A plastic window, 296 mm across, lies flush in a 297 mm seat in a robot's steel deck and needs holding down evenly all round. Four M4 threads lie below it on a 283 mm circle; the deck's opening under the window is 270 mm across and a camera looks up through it. Rubber load pads 5 mm thick begin at 302 mm diameter, and nothing inside them may reach their top faces, because racks rest there. We need 300 a year.

With only four screws, 200 mm apart, plain washers would press the plastic at four points and leave the edge open between them. A continuous ring spreads the force and covers the gap round the window.

It is 300 mm outside, which covers the 297 mm seat and stays 1 mm inside the pads. The bore is 268 mm, just enough to hide the ledge without taking more of the camera's view. Height decides the thickness: 1.5 mm of steel plus a 2.2 mm button head makes 3.7 mm, so 1.3 mm remains under the pads' faces. The ring is laser cut from DC01 sheet with four 4.5 mm holes, and painted.

The model, in build123d:

```python
"""Window bezel. Lies on the window's rim, well under the faces of the pads."""

import math
from build123d import *

WINDOW_SCREW_R = 141.5
BEZEL_R, BEZEL_T = (134, 150), 1.5
CLEAR = {3: 3.4, 4: 4.5, 5: 5.5, 6: 6.6, 8: 9, 10: 11}  # ISO 273 medium


def polar(r, angle, about=(0, 0)):
    return about[0] + r * math.cos(math.radians(angle)), about[1] + r * math.sin(math.radians(angle))


def around(r, count, start=0, about=(0, 0)):
    return [polar(r, start + 360 * k / count, about) for k in range(count)]


def punch(points, d):
    """Round holes in the sketch in hand."""
    with Locations(*points):
        Circle(d / 2, mode=Mode.SUBTRACT)


with BuildPart() as bezel:
    with BuildSketch():
        Circle(BEZEL_R[1])
        Circle(BEZEL_R[0], mode=Mode.SUBTRACT)
        punch(around(WINDOW_SCREW_R, 4, 45), CLEAR[4])
    extrude(amount=BEZEL_T)

result = bezel.part
```
